- Limits the swing of a robot's waist: it turns with the waist and meets a fixed buffer at each end.
- Datum: the waist axis and the underside of the bearing's inner ring, where the block hangs. Its middle is at 90° in mid-travel.
- Inner ring: M10 threads on a 184 mm circle, two of them at 75° and 105°.
- Buffers: 40 mm across, centred 92 mm from the axis and 22.5 mm below the ring. Their faces lie on radial planes at −54° and 234°.
- Contact is wanted after 120.5° each way.
- Room: outside a 104 mm tube, inside a 245 mm bore, and above a plate 50.5 mm below the ring. The bearing's fixed outer ring is flush with the inner one and starts at 227.5 mm across; the block must not touch it.
- Energy: 95 J, taken in 12 mm of buffer travel.
- Dry and enclosed. 40 a year.

The stop angles fix the flanks: 144° from mid-travel to a buffer, less 120.5°, leaves 23.5° each side. Both flanks are radial, so they meet the buffers flat.

The block spans radii 70 to 113 mm there, which covers the 40 mm buffer. It is 47 mm high, 3.5 mm clear of the plate below. I mill it from S235.

Stopping 95 J in 12 mm means 7.9 kN on average, and about 16 kN at the peak if the force rises evenly. Over the buffer's face that is 13 MPa, so mild steel will do.

Two M10 screws go up into the ring. Their heads are sunk 14 mm in 17 mm counterbores, which leave 5 mm of metal to the flank. At 45 kN each and a friction of 0.15 they hold 13.5 kN, so a full-speed hit may shift the block by the holes' 0.5 mm clearance. I accept that for a stop that works only after a fault.

The model, in CadQuery:

```python
"""Stop block, drawn upside down: z = 0 is the face against the ring, and z runs down from it."""

import math
import cadquery as cq

CLEAR = {3: 3.4, 4: 4.5, 5: 5.5, 6: 6.6, 8: 9.0, 10: 11.0, 12: 13.5, 16: 17.5}


def polar(r, angle, about=(0, 0)):
    return about[0] + r * math.cos(math.radians(angle)), about[1] + r * math.sin(math.radians(angle))


def circle_of(d, count, first=0, about=(0, 0)):
    return [polar(d / 2, first + 360 * k / count, about) for k in range(count)]


def both(points):
    """The points and their mirror images about x = 0, in order round an outline."""
    return [*points, *((-x, y) for x, y in reversed(points))]


WAIST_BEARING = dict(inner=circle_of(184, 12, 15))
STOP_HALF = 23.5
STOP_HIGH = 47
STOP_SINK = (17, 14)
STOP_BLOCK = both([polar(70, 90 - STOP_HALF), polar(113, 90 - STOP_HALF), polar(113, 82)])
STOP_SCREWS = WAIST_BEARING["inner"][2:4]

d, deep = STOP_SINK

result = (
    cq.Workplane("XY")
    .polyline(STOP_BLOCK)
    .close()
    .extrude(STOP_HIGH)
    .faces(">Z")
    .workplane(origin=(0, 0, STOP_HIGH))
    .pushPoints(STOP_SCREWS)
    .cboreHole(CLEAR[10], d, deep)
)
```
